Two side plates of a ball launcher's head must stand parallel, with a squeezed tennis ball passing between them. Three of these parts tie them together.

- Distance between the plates' inner faces: 86 mm.
- Each plate is 4 mm thick and takes an M4 x 12 countersunk screw from outside, on the part's axis.
- The nearest rubber wheel is 100 mm across, with its axis 59.5 mm from the part's own. The back of a ball rail passes 9.4 mm from the axis. Both need at least 3 mm of clearance.
- Load: up to 60 N sideways at one end against the other, at each shot.
- The head is moved by a small motor, so weight counts.
- Needed: 24,000 a year.

Length matters most: three equal lengths keep the plates parallel. Each piece is 10 mm 6061-T6 bar, faced to 86 mm and drilled and tapped in a collet, so that the threads lie on the axis and the screws' conical heads can line up the plates.

At 10 mm across it clears the wheel by 59.5 - 50 - 5 = 4.5 mm and the rail by 4.4 mm. With both ends held, 60 N gives a moment of 60 × 43 = 2.6 N m at the ends. There the section is a 10 mm ring round a 4 mm thread, and the stress is about 27 MPa, far below the alloy's yield. Steel would weigh three times as much for no use.

The M4 thread is 10 mm deep, and the screw enters it by about 8 mm. The drilled hole runs on to 14 mm, to leave room for the tap.

The part in FreeCAD (millimetres):

```python
"""Spacer."""

import FreeCAD as App
import Part
from FreeCAD import Vector

PLATE_Y = 43
SPACER_D = 10

SPACER_TAP, SPACER_DRILL = 10, 14

spacer = Part.makeCylinder(SPACER_D / 2, 2 * PLATE_Y, Vector(0, 0, -PLATE_Y))
for way in (-1, 1):
    end = Vector(0, 0, way * PLATE_Y)
    inward = Vector(0, 0, -way)
    tip = Vector(0, 0, way * (PLATE_Y - SPACER_DRILL + 1))
    spacer = spacer.cut(Part.makeCylinder(2, SPACER_TAP, end, inward))
    spacer = spacer.cut(Part.makeCylinder(1.65, SPACER_DRILL - 1, end, inward))
    spacer = spacer.cut(Part.makeCone(1.65, 0, 1, tip, inward))

result = spacer
Part.show(result)
```
